- Upper half of a climbing robot's ball-shaped leg; houses two micro servos, 23 × 12 mm.
- Datum: the leg's upright axis and the climbing surface; the bridge lies to the right.
- Below: a half ball, 54.4 across, centre height 41.3, edge at 41.0, turns against this part.
- A servo carrier bears it at height 41.6, with four screws on 8.4 × 20.4 mm. Its servo rises to 55.6, centred 5.4 to the right, tabs 32.4 long.
- The second servo lies across: case centred on the axis at height 66.5, tab face 14.8 in front, tab holes 28 apart.
- Opposite its shaft, 5.4 to the right, an M3 pivot screw meets this part 28.5 behind the axis.
- A lid closes the top at 73.6, with side screws left and right at height 70.
- Eight 1 mm wires leave toward the bridge: three from each servo, and two that come up from a magnet in the foot, 19 to the left of the axis.
- 0.56 N m about the shaft; servo heat up to about 2 W.
- Ten needed yearly.

Servo heat rules out PLA, so this is ASA, printed rim down with support under the pivot stub.

The ball's wall is 1.2 mm. It starts at 41.6 mm, so the two halves keep 0.6 mm apart. Above, it runs into a turret 42.8 mm across with a 1.6 mm wall and a flat 14.8 mm in front for the tabs. The servo drops into a notch from above, and its screws bite into bosses 6.6 mm deep: at 0.56 N m over 28 mm each sees 20 N.

A 12 mm stub reaches back to the pivot, bored for a melted-in M3 insert, since a screw that is taken out for service would wear a plastic thread.

The 1.2 mm floor carries the leg on four screws, so ribs stiffen it up to 49 mm. A window lets the lower servo through, and four 12 mm vents lead warm air to the gap. The wires leave by an 11 mm wide notch in the top edge.

CAD program (CadQuery, mm):

```python
"""Left upper shell."""

import math
import cadquery as cq

SERVO_L, SERVO_W = 23, 12
SERVO_OFFSET = 5.4  # shaft to the middle of the case
SERVO_HOLES = 28
SERVO_PLAY = 0.6
HORN_FACE = 16.7
TAP_PILOT = 1.6
TAP_CLEAR = 2.4
TAP_HEAD = 5.2
LEAD_IN = 0.3  # chamfer at the mouths of the servo window and the insert's hole
PITCH_Z = 66.5
LEG_Y = -2.5
FRAME_W = 68
BALL_R, BALL_Z, BALL_WALL, BALL_GAP = 27.2, 41.3, 1.2, 0.6
UPPER_Z = BALL_Z + BALL_GAP / 2
SHELL_SCREW_PITCH = (8.4, 20.4)
TURRET_R, TURRET_Z, TURRET_WALL = 21.4, 73.6, 1.6
FLAT_Y = FRAME_W / 2 + LEG_Y - HORN_FACE
PAD_L, PAD_T = 33.6, 1.6
LEDGE_Z = PITCH_Z - (SERVO_W + SERVO_PLAY) / 2
SHELL_FLOOR = 1.2
TAB_BOSS_H = 6.6
SHELL_RIB_T, SHELL_RIB_Z, RISER_R, RISER_D = 1.2, 49, 19, 4
VENT_D, VENT_PITCH = 12, (23, 31)  # holes in the floor, which save weight and let the servos' warm air reach the seam
STUB_D, STUB_Y = 12, 26
INSERT_D, INSERT_L = 4, 4
NOTCH_W, NOTCH_H = 11, 2.6
NOTCH_ANGLE = {-1: 34, 1: 3}  # wire notch, from the bridge toward the back, on the left and right leg
CAP_SCREW_Z = 70
CAP_SCREW_ANGLES = {-1: (180, 0), 1: (0, 65)}


def level(z):
    return cq.Workplane("XY", origin=(0, 0, z))


def wall_at(y):
    """An upright plane at y with x to the right and z up; it looks toward -y."""
    return cq.Workplane("XZ", origin=(0, y, 0))


def ball_radius(z, r=BALL_R):
    return math.sqrt(r**2 - (z - BALL_Z) ** 2)


def ball_rise(radius, r=BALL_R):
    return math.sqrt(r**2 - radius**2)


def notch_heading(side):
    return 90 + side * (90 - NOTCH_ANGLE[side])


def cap_screws(side):
    """The seats of a cap's two screws, on the outside of the turret."""
    return [
        cq.Location((0, 0, 0), (0, 0, 1), angle) * cq.Location((TURRET_R, 0, CAP_SCREW_Z), (0, 1, 0), 90)
        for angle in CAP_SCREW_ANGLES[side]
    ]


side = -1

inner_r, bore_r = BALL_R - BALL_WALL, TURRET_R - TURRET_WALL
crease_z, bore_z = BALL_Z + ball_rise(TURRET_R), BALL_Z + ball_rise(bore_r, inner_r)
floor_z, window_w = UPPER_Z + SHELL_FLOOR, SERVO_W + SERVO_PLAY
mid_z = (UPPER_Z + LEDGE_Z) / 2
part = (
    cq.Workplane("XZ")
    .moveTo(0, UPPER_Z)
    .lineTo(ball_radius(UPPER_Z), UPPER_Z)
    .threePointArc((ball_radius(mid_z), mid_z), (ball_radius(LEDGE_Z), LEDGE_Z))
    .lineTo(0, LEDGE_Z)
    .close()
    .revolve(360, (0, 0, 0), (0, 1, 0))
)

# Turret with the servo's flat, and the idle stub
turret_h = TURRET_Z - crease_z + 3
turret = (
    level(crease_z - 3)
    .circle(TURRET_R)
    .extrude(turret_h)
    .cut(level(crease_z - 3).center(0, -FLAT_Y - TURRET_R / 2).rect(2 * TURRET_R, TURRET_R).extrude(turret_h))
    .union(level(crease_z - 3).center(0, -FLAT_Y + PAD_T / 2).rect(PAD_L, PAD_T).extrude(turret_h))
)
stub = wall_at(STUB_Y - LEG_Y).center(-side * SERVO_OFFSET, PITCH_Z).circle(STUB_D / 2).extrude(STUB_Y - LEG_Y)
part = part.union(turret).union(stub.faces(">Y").edges().chamfer(0.4))

# The room inside; under the flat it closes at 45 degrees
room = (
    cq.Workplane("XZ")
    .moveTo(bore_r, bore_z)
    .lineTo(bore_r, TURRET_Z)
    .lineTo(0, TURRET_Z)
    .lineTo(0, floor_z)
    .lineTo(ball_radius(floor_z, inner_r), floor_z)
    .threePointArc((ball_radius(mid_z, inner_r), mid_z), (bore_r, bore_z))
    .close()
    .revolve(360, (0, 0, 0), (0, 1, 0))
)
front, slope_z = PAD_T - FLAT_Y, LEDGE_Z - 1
room = room.cut(
    cq.Workplane("YZ")
    .polyline([(front, TURRET_Z), (-BALL_R, TURRET_Z), (-BALL_R, slope_z - BALL_R - front), (front, slope_z)])
    .close()
    .extrude(BALL_R, both=True)
)
boss_y = TAB_BOSS_H - FLAT_Y
for hand in (-1, 1):
    room = room.cut(
        cq.Workplane("YZ", origin=(hand * (SERVO_L + SERVO_PLAY) / 2, 0, 0))
        .polyline([
            (boss_y, PITCH_Z + 3),
            (-BALL_R, PITCH_Z + 3),
            (-BALL_R, PITCH_Z - 2 - BALL_R - boss_y),
            (boss_y, PITCH_Z - 2),
        ])
        .close()
        .extrude(hand * BALL_R)
    )

# Ribs that carry the floor
rib_h, rib_y = SHELL_RIB_Z - UPPER_Z, (window_w + SHELL_RIB_T) / 2
room = room.cut(level(UPPER_Z).rect(SHELL_RIB_T, 2 * BALL_R).extrude(rib_h))
room = room.cut(level(UPPER_Z).pushPoints([(0, -rib_y), (0, rib_y)]).rect(2 * BALL_R, SHELL_RIB_T).extrude(rib_h))
part = part.cut(room)

# Window for the swivel servo and its screws' heads, holes for the carrier's screws, for the magnet's leads and for air
window = level(UPPER_Z).center(-side * SERVO_OFFSET, 0).rect(SERVO_HOLES + TAP_HEAD + 2 * SERVO_PLAY, window_w).extrude(rib_h)
window_mouth = (
    level(UPPER_Z)
    .center(-side * SERVO_OFFSET, 0)
    .rect(SERVO_HOLES + TAP_HEAD + 2 * (SERVO_PLAY + LEAD_IN), window_w + 2 * LEAD_IN)
    .extrude(LEAD_IN, taper=45)
)
floor_holes = (
    level(UPPER_Z)
    .rarray(*SHELL_SCREW_PITCH, 2, 2)
    .circle(TAP_CLEAR / 2)
    .pushPoints([(side * RISER_R, 0)])
    .circle(RISER_D / 2)
    .rarray(*VENT_PITCH, 2, 2)
    .circle(VENT_D / 2)
    .extrude(SHELL_FLOOR)
)
part = part.cut(window).cut(window_mouth).cut(floor_holes)

# Notch and screw holes of the pitch servo
part = part.cut(
    level(LEDGE_Z).center(0, -FLAT_Y).rect(SERVO_L + SERVO_PLAY, 2 * TAB_BOSS_H).extrude(TURRET_Z - LEDGE_Z)
)
part = part.cut(
    wall_at(-FLAT_Y)
    .pushPoints([(-SERVO_HOLES / 2, PITCH_Z), (SERVO_HOLES / 2, PITCH_Z)])
    .circle(TAP_PILOT / 2)
    .extrude(-TAB_BOSS_H)
)

# Hole for the M3 insert and the tip of the pivot screw
part = (
    part.faces(">Y")
    .workplane(centerOption="CenterOfMass")
    .cskHole(INSERT_D, INSERT_D + 2 * LEAD_IN, 90, depth=INSERT_L + 1.6)
)

# Wire notch and the cap's screw holes
part = part.cut(
    cq.Workplane("YZ", origin=(bore_r - 2, 0, TURRET_Z))
    .rect(NOTCH_W, 2 * NOTCH_H)
    .extrude(TURRET_WALL + 3)
    .edges("|X")
    .fillet(0.8)
    .rotate((0, 0, 0), (0, 0, 1), notch_heading(side))
)
for seat in cap_screws(side):
    part = part.cut(cq.Workplane(cq.Plane(seat)).circle(TAP_CLEAR / 2).extrude(-(TURRET_WALL + 1)))

result = part
```
